The link of this over-centre latch is also its spring. It should pull with 20 to 35 N when stretched by about 0.5 mm, at every closing, without taking a set.

Datum: the axis of the 3 mm pin it turns on, which is 14 mm long. The hook that it pulls on is 5.6 mm wide, bent to a 1 mm inner radius, and holds the link 11.7 mm from the pin's axis. Between the two stands the latch's lever, 7.2 mm wide. The lever's pivot has 3 mm heads, 8.2 mm across their ends. They lie 4.3 mm from the datum toward the hook and 0.9 mm above the line of pull.

A finger must be able to lift the link off the hook. It lives in 220 °C air with fat. Yearly need: 30,000.

A straight link would hit the pivot's heads and hardly stretch. Arched arms clear the heads and bend like a spring, so one piece does both jobs. It is 0.4 mm 301 spring strip from a progressive die.

The link is 14 mm wide, like its pin. A 7.6 mm window lets lever and hook through and leaves two arms of 3.2 mm. The knee bends 60° at a 4 mm radius, which puts the arms up to 3.9 mm off the line of pull. At an estimated 34 N the stress is 34 x 3.9 / 0.17 mm³ = 780 MPa, which soft stainless wouldn't stand. As the lever passes centre, the link is stretched by another 0.15 mm, to 0.65 mm. That makes 34 x 0.65 / 0.5 = 44 N and 1,010 MPa, too much even for full-hard 301, which may yield at 965 MPa. The strip must therefore be ordered with a tensile strength of at least 1,500 MPa, which yields at about 1,300 MPa, and be bent across its rolling direction.

The shape is drawn as it sits when latched. The die bends the knee 9° further, and that gives the 0.5 mm of stretch.

The arms end in 270° curls of 3.2 mm bore round the pin. At the front, a cross bar seats in the hook, and a rounded lip turned up by 55° gives the finger a hold. The pull after long heating must be tested.

The part in OpenSCAD (millimetres):

```openscad
/*
Latch loop. The latch's spring: two arched arms curled round the loop's pin, a cross bar that lies on z = 0, and a lip to lift it by.
The origin is at the cross bar; the pin's axis runs along x at y = 11.63, z = -5.83.
*/

$fn = 96;
eps = 0.01;

LOOP_T = 0.4;  // spring strip
LOOP_R = 1.6;  // the radius of its eyes and lip
LOOP_W = 14;
WINDOW_W = 7.6;
WINDOW_CORNER = 0.7;
LOOP_BAR = 1.5;  // the cross bar bears on the hook
LOOP_CURL = 270;
LOOP_FRONT = 7.8;
LOOP_REAR = 3.5;
KNEE_ANGLE = 60;
KNEE_R = 4;
LIP_L = 6;
LIP_ANGLE = 55;
ARM_RUN = [LOOP_FRONT, [-KNEE_ANGLE, KNEE_R], LOOP_REAR, [-LOOP_CURL, LOOP_R]];
LIP_BEND = [-LIP_ANGLE, LOOP_R];

// Station [x, y, way] on the middle line, a part of one step on from another.
function along(thick, at, step, part = 1) =
    is_list(step)
    ? let (r = sign(step[0]) * (step[1] + thick / 2), way = at[2] + part * step[0])
      [at[0] + r * (sin(way) - sin(at[2])), at[1] + r * (cos(at[2]) - cos(way)), way]
    : [at[0] + part * step * cos(at[2]), at[1] + part * step * sin(at[2]), at[2]];

function stations(thick, at, run, i = 0) =
    i == len(run)
    ? [at]
    : let (n = is_list(run[i]) ? ceil(abs(run[i][0]) * $fn / 360) : 1)
      concat(
          [for (k = [0 : n - 1]) along(thick, at, run[i], k / n)],
          stations(thick, along(thick, at, run[i]), run, i + 1)
      );

// Section of a bent strip, from start on its middle line. Positive angles turn left.
module folded(thick, start, heading, run) {
    line = stations(thick, [start[0], start[1], heading], run);
    left = [for (p = line) [p[0] - thick / 2 * sin(p[2]), p[1] + thick / 2 * cos(p[2])]];
    right = [for (p = line) [p[0] + thick / 2 * sin(p[2]), p[1] - thick / 2 * cos(p[2])]];
    polygon(concat(left, [for (i = [len(right) - 1 : -1 : 0]) right[i]]));
}

module strip() {
    rotate([90, 0, 90])
        linear_extrude(LOOP_W, center = true) {
            folded(LOOP_T, [0, LOOP_T / 2], 0, ARM_RUN);
            folded(LOOP_T, [0, LOOP_T / 2], 180, [LIP_BEND, LIP_L + eps]);
        }
}

// What the lip's round edge leaves of the strip's end, to cut away.
module lip_trim() {
    root = along(LOOP_T, [0, LOOP_T / 2, 180], LIP_BEND);
    edge_r = (pow(LOOP_W / 2, 2) + pow(LIP_L, 2)) / (2 * LIP_L);
    half = asin(LOOP_W / 2 / edge_r);
    n = $fn / 2;
    edge = [
        for (i = [-n : n])
            [edge_r * sin(half * i / n), LIP_L - edge_r + edge_r * cos(half * i / n)]
    ];

    translate([0, root[0], root[1]])
        rotate([root[2], 0, 0])
            linear_extrude(LOOP_T + 2 * eps, center = true)
                difference() {
                    translate([-LOOP_W / 2 - eps, 0])
                        square([LOOP_W + 2 * eps, LIP_L + 2 * eps]);
                    polygon(concat(edge, [[LOOP_W / 2, -eps], [-LOOP_W / 2, -eps]]));
                }
}

module window() {
    translate([0, LOOP_BAR + 2 * LOOP_FRONT, 0])
        linear_extrude(4 * LOOP_FRONT, center = true)
            offset(r = WINDOW_CORNER)
                offset(delta = -WINDOW_CORNER)
                    square([WINDOW_W, 4 * LOOP_FRONT], center = true);
}

difference() {
    strip();
    lip_trim();
    window();
}
```
